Design the panel that closes the front of a vibrating feeder's housing and lets two pin hoses out.

Measured from the middle of the opening:

- The opening is 460 mm wide and 390 mm high, in a frame of 40 mm slotted profile. The panel's outer face is to lie flush with the frame.
- M4 threaded blocks can be set anywhere along the frame. Their threads lie 12.5 mm inside the opening's edge, and the faces that the panel rests on lie 1.5 mm behind the frame's outer face.
- Two hoses of 6 mm diameter pass through at 109 and 89 mm to the left and 60 mm below the middle. They fall outward at 20° and must not rub. The separator that holds their inner ends can be set 2 mm each way on its level table, and they move with it. It also tilts on a cross rod 210 mm behind the panel, to set the 1.5 mm step from the feeder's outlet down to its track, which ends 62 mm beyond the rod.
- The panel comes off for service with a hand key and carries a light sound-deadening sheet on its inside.
- Workshop air with oil mist. 20 a year.

A flat sheet is enough, because the frame gives it its stiffness. I use 1.5 mm DC01 steel, cut by laser with all its holes in one go and powder coated against the oil mist. It measures 459 × 389 mm, which leaves 0.5 mm all round for the coating and for a frame that isn't quite square.

Twelve 4.5 mm holes take the M4 screws. They lie 12.5 mm inside the opening's edge, 145 mm apart across and about 122 mm apart up the sides.

The hoses pass through two upright slots with round ends, 12 mm wide and 20 mm high. A 6 mm hose at 20° needs 6 / cos 20° + 1.5 × tan 20° = 6.9 mm of height in this sheet, so a plain 8 mm hole would leave about 0.5 mm free above and below, and 1 mm at each side. Thicker sheet would need larger openings for the same slant.

That isn't enough once the separator is set. Moved 2 mm in or out, it shifts a hose 2 × tan 20° = 0.7 mm up or down at the panel, and moved 2 mm sideways it shifts it by the full 2 mm, so in 8 mm holes the hoses could rub on the sheet's edge. Tilting adds more: 1° makes up for 62 × (tan 21° − tan 20°) = 1.2 mm of error in the outlet's height, but moves the hoses 210 × (tan 21° − tan 20°) = 4.2 mm up or down at the panel. The slots leave 6.5 mm above and below for 0.7 + 4.2 = 4.9 mm of movement, and 3 mm at each side for 2 mm, with 8 mm of steel between the two slots. A hose that is moved fully both ways at once still clears the round end by about 0.5 mm. The tilt must stay within 1° each way.

The sound-deadening sheet needs a window round both slots. I ask its designer for one 40 mm wide and 26 mm high, with its middle 2 mm above that of the slots, because the hoses rise inward. A window only 20 mm high would cover the lowest 2 mm of the slots and leave a hose about 0.2 mm at the end of its movement.

The model, in FreeCAD:

```python
"""Front panel."""

import math
import FreeCAD as App
import Part
from FreeCAD import Vector

CLEARANCE = {3: 3.4, 4: 4.5, 5: 5.5, 6: 6.6, 8: 9}


def grid(us, vs):
    return [(u, v) for u in us for v in vs]


def both(size, about=0):
    return (about - size, about + size)


LEG_Z = (100, 500)
CABINET, CABINET_H, TABLE_T = 540, 470, 12
TABLE_TOP = LEG_Z[1] + TABLE_T
CABINET_MID = TABLE_TOP + CABINET_H / 2
PROFILE = 40
OUTER = CABINET / 2
INNER = CABINET / 2 - PROFILE
OPENING = (2 * INNER, CABINET_H - 2 * PROFILE)
PANEL, PANEL_T = (OPENING[0] - 1, OPENING[1] - 1), 1.5
BLOCK_SCREW = 12.5
PANEL_COLUMNS = [(OPENING[0] - 2 * BLOCK_SCREW) * (k / 3 - 0.5) for k in range(4)]
PANEL_ROWS = [(OPENING[1] - 2 * BLOCK_SCREW) * (k / 3 - 0.5) for k in range(4)]
PANEL_SCREWS = grid(PANEL_COLUMNS, PANEL_ROWS[::3]) + grid(PANEL_COLUMNS[::3], PANEL_ROWS[1:3])
FEED_D = 6
FEED_R = 200
FEED_SLOPE = 20
FEED_X = -99
FEED_GAP = 20
FEED_Y = -404
FEED_BEND_Z = 498
SLOPE_SIN, SLOPE_COS = math.sin(math.radians(FEED_SLOPE)), math.cos(math.radians(FEED_SLOPE))
BEND_TOP = (FEED_Y + FEED_R * (1 - SLOPE_SIN), FEED_BEND_Z + FEED_R * SLOPE_COS)
FRONT_TUBE_AT = grid(both(FEED_GAP / 2, FEED_X), [BEND_TOP[1] + (PANEL_T / 2 - OUTER - BEND_TOP[0]) * SLOPE_SIN / SLOPE_COS - CABINET_MID])
FRONT_TUBE_SLOT = (FEED_D + 6, FEED_D + 14)  # width and height: the hoses move with the separator when it is shifted or tilted


def flat_plate(size, span, radius):
    plate = Part.makeBox(size[0], size[1], span[1] - span[0], Vector(-size[0] / 2, -size[1] / 2, span[0]))
    corners = [e for e in plate.Edges if e.BoundBox.ZLength > (span[1] - span[0]) / 2]
    return plate.makeFillet(radius, corners)


def upright_slot(x, y, width, height):
    r, top = width / 2, height / 2
    s = top - r
    z = -PANEL_T
    right_low, right_high = Vector(x + r, y - s, z), Vector(x + r, y + s, z)
    left_low, left_high = Vector(x - r, y - s, z), Vector(x - r, y + s, z)
    wire = Part.Wire([
        Part.LineSegment(right_low, right_high).toShape(),
        Part.Arc(right_high, Vector(x, y + top, z), left_high).toShape(),
        Part.LineSegment(left_high, left_low).toShape(),
        Part.Arc(left_low, Vector(x, y - top, z), right_low).toShape(),
    ])
    return Part.Face(wire).extrude(Vector(0, 0, 2 * PANEL_T))


panel = flat_plate(PANEL, (-PANEL_T, 0), 1)
screw_holes = [Part.makeCylinder(CLEARANCE[4] / 2, PANEL_T, Vector(x, y, -PANEL_T)) for x, y in PANEL_SCREWS]
tube_slots = [upright_slot(x, y, *FRONT_TUBE_SLOT) for x, y in FRONT_TUBE_AT]

result = panel.cut(screw_holes + tube_slots)
Part.show(result)
```
